A floor-standing dispensing cabinet of 850 kg needs an upright at each corner, 400 a year. Each stands on a steel plate whose top is 125 mm above the floor, through which a 20 mm levelling stud rises 25 mm, centred 25 mm inside both corner lines, and carries a 60 mm wide steel rail whose underside is at 560 mm; two 60 mm square rails butt against its inward faces from 125 to 185 mm, sheet panels lie against its outward faces, 2 mm inside the cabinet's corner lines, and the floor sheet leaves it a 62 mm square notch. On an uneven floor two diagonal uprights share the machine and 2,000 N of work, 5.2 kN each, and a jolt in transit can push one sideways with 2.5 kN.

The load is small for steel, so the joints decide the section. A 60 mm square tube lines up with the rails, gives the panels flat faces to lie on and leaves 2 mm to the floor sheet on both inward sides. The levelling stud fits inside it. The length is 560 - 125 = 435 mm, sawn square at both ends, with no holes.

With a 5 mm wall the section is about 1,060 mm², so 5.2 kN gives 5 MPa. The sideways jolt matters more. Over the free 375 mm between the rails, held at both ends, 2.5 kN makes 2,500 x 0.375 / 2 = 470 N m, or about 27 MPa. S235 has ample margin there, and the 5 mm wall takes full welds to the plate and rails. The leg is painted with the finished frame, so it needs no coat of its own.

The model, in build123d:

```python
"""Leg."""

from build123d import *

CUT = Mode.SUBTRACT


def both(half):
    return (-half, half)


BASE_Z = 105
TUBE = 60
TUBE_WALL = 5
TOP_TUBE = 40
PLATE_T = 20
FRAME_Z, FRAME_TOP = BASE_Z + PLATE_T, 600


def pad(plane, u, v, radius, amount, mode=Mode.ADD):
    """A rectangle with round corners on the plane, drawn out along its normal."""
    with BuildSketch(plane) as outline:
        with Locations((sum(u) / 2, sum(v) / 2)):
            RectangleRounded(abs(u[1] - u[0]), abs(v[1] - v[0]), radius)
    extrude(outline.sketch, amount=amount, dir=plane.z_dir, mode=mode)


def tube(w, h, wall, length):
    """Hollow section along X, about its middle."""
    start = Plane.YZ.offset(-length / 2)
    pad(start, both(w / 2), both(h / 2), 1.5 * wall, length)
    pad(start, both(w / 2 - wall), both(h / 2 - wall), 0.5 * wall, length, CUT)


w = TUBE
h = TUBE
wall = TUBE_WALL
length = FRAME_TOP - TOP_TUBE - FRAME_Z

with BuildPart() as part:
    tube(w, h, wall, length)

result = part.part
```
